First gear of a 90:1 reduction, on the motor itself: it must step down 3:1 at 7,650 rpm, both ways, and stand a stall of 51 mN m.

Distances are from the motor's face. The shaft is 2.3 mm, plain and round, and ends at 7.0 mm; the motor's pilot takes up the first 2.6 mm. The mating steel wheel has 30 teeth of module 0.5, a 20° pressure angle and a profile shift of -0.4. It occupies 4.5 to 7.0 mm, and its axis is 10 mm from the shaft.

The gear is greased once, at the factory. We build 100,000 a year, and noise will be noticed in a living room.

Three to one against 30 teeth means ten teeth. Cut plainly, so few would be undercut at the root. A profile shift of +0.4 all but removes that, and it balances the wheel's -0.4, so the centres stay at 10 mm. The shifted teeth would come out almost pointed, so I shorten them to 1.25 modules above the pitch circle.

A stall loads the teeth with only 51/2.5 = 20 N. Brass is strong enough, runs quietly against steel and hobs cleanly. The blank is turned and reamed in one holding, which keeps the bore true to the outside before the teeth are cut.

The width is 3.5 mm. Flush with the shaft's end, it covers the whole 2.5 mm wheel and stays 0.9 mm off the pilot. The bore is 2.28 mm, a 0.02 mm press on the shaft, with 0.93 mm of metal under the roots and a lead-in at the motor's end.

The part in FreeCAD (millimetres):

```python
"""Motor pinion. Its motor end lies on z = 0, which is 3.5 mm from the motor's face; z points away from the motor."""

import math

import FreeCAD as App
import Part
from FreeCAD import Vector

LEAD_IN = 0.3
MODULE = 0.5
PRESSURE_ANGLE = 20
SHIFT = 0.4
BACKLASH = 0.05
PINION_TEETH = 10
PINION_ADDENDUM = 1.25  # in modules: shortened, so that the shifted teeth keep a land
PINION_W = 3.5
PINION_TIGHT = 0.02
ROTOR_SHAFT_D = 2.3


def polar(r, angle):
    return Vector(r * math.cos(math.radians(angle)), r * math.sin(math.radians(angle)), 0)


def gear_tip_r(module, teeth, shift):
    return module * (teeth / 2 + min(1 + shift, PINION_ADDENDUM))


def gear_outline(module, teeth, shift):
    """Involute spur gear with a tooth on +x."""
    alpha, pitch_r = math.radians(PRESSURE_ANGLE), module * teeth / 2
    base_r, tip_r, root_r = pitch_r * math.cos(alpha), gear_tip_r(module, teeth, shift), pitch_r + module * (shift - 1.25)
    thickness = module * (math.pi / 2 + 2 * shift * math.tan(alpha)) - BACKLASH / 2

    def half_angle(r):
        roll = math.acos(min(base_r / r, 1))
        return math.degrees(thickness / (2 * pitch_r) + math.tan(alpha) - alpha - math.tan(roll) + roll)

    start = max(base_r, root_r)
    radii = (start, start + 0.4 * (tip_r - start), tip_r)
    curves = []
    for k in range(teeth):
        middle, foot = 360 * k / teeth, half_angle(start)
        if root_r < base_r:
            curves.append(Part.LineSegment(polar(root_r, middle - foot), polar(base_r, middle - foot)))
        curves.append(Part.Arc(*[polar(r, middle - half_angle(r)) for r in radii]))
        curves.append(Part.Arc(*[polar(tip_r, middle + side * half_angle(tip_r)) for side in (-1, 0, 1)]))
        curves.append(Part.Arc(*[polar(r, middle + half_angle(r)) for r in reversed(radii)]))
        if root_r < base_r:
            curves.append(Part.LineSegment(polar(base_r, middle + foot), polar(root_r, middle + foot)))
        curves.append(Part.Arc(*[polar(root_r, middle + a) for a in (foot, 180 / teeth, 360 / teeth - foot)]))
    return Part.Face(Part.Wire([curve.toShape() for curve in curves]))


pinion = gear_outline(MODULE, PINION_TEETH, SHIFT).extrude(Vector(0, 0, PINION_W))
bore_r = (ROTOR_SHAFT_D - PINION_TIGHT) / 2
pinion = pinion.cut(Part.makeCylinder(bore_r, PINION_W))
pinion = pinion.cut(Part.makeCone(bore_r + LEAD_IN, bore_r, LEAD_IN))

result = pinion
Part.show(result)
```
